We need the cylindrical wall of a cryopump's vacuum vessel, 500 a year. Take the floor of the seat in the inlet flange as z = 0. That seat is 324.3 mm in diameter and 6 mm deep. At z = 395 the wall meets the shoulder of a 324 mm end plate, whose spigot, 318.4 mm in diameter and 2 mm high, reaches inside. Both joints must be vacuum tight for good.

Inside is high vacuum and outside is the atmosphere, which also presses the end plate on with 8.3 kN. I want a factor of at least 3 against collapse. A cold shield with screw heads out to 307.4 mm diameter hangs inside and must stay 3 mm clear. A heater blanket is pulled tight round the outside and fitted by hand. Process gases touch the inner face.

The wall has to be weldable, clean in vacuum and stiff against collapse. I make it from 304 sheet, cut, rolled and seam welded, since a ring this size would waste most of a solid billet.

The outside is 324 mm, which drops into the flange seat with 0.3 mm to spare. A stock gauge of 2.66 mm leaves a bore of 318.68 mm, 0.3 mm over the end plate's spigot, so both neighbours centre themselves for welding. The bore clears the shield's screw heads by 5.6 mm a side.

For a tube 395 mm long held round at both ends, the collapse pressure works out near 2.6 MPa, about 26 times the atmosphere. The end load adds only 8,300 N / 2,685 mm² = 3 MPa. Collapse doesn't ask for ribs, so the outside stays smooth for the blanket.

The wall has no holes. Its ends are turned square to a length of 395 mm, and their outer edges are chamfered 0.4 mm for the hands that fit it.

CAD program (build123d, mm):

```python
"""Shell."""

from build123d import *

VESSEL_D, VESSEL_H, WALL = 324, 420, 2.66
SHELL_Z = 11
EDGE_BREAK = 0.4  # chamfer on the turned edges that a hand meets
END_RIM = 14
SHELL_H = VESSEL_H - END_RIM - SHELL_Z


def turned(*profile, broken=()):
    """A body of revolution about z, from (diameter, z) corners, of which the broken ones are chamfered."""
    with BuildPart() as body:
        with BuildSketch(Plane.XZ) as section:
            Polygon(*[(d / 2, z) for d, z in profile], align=None)
            for d, z in broken:
                chamfer(section.vertices().sort_by_distance((d / 2, z, 0))[0], EDGE_BREAK)
        revolve(axis=Axis.Z)
    return body.part


bore, rims = VESSEL_D - 2 * WALL, ((VESSEL_D, 0), (VESSEL_D, SHELL_H))

result = turned((bore, 0), *rims, (bore, SHELL_H), broken=rims)
```
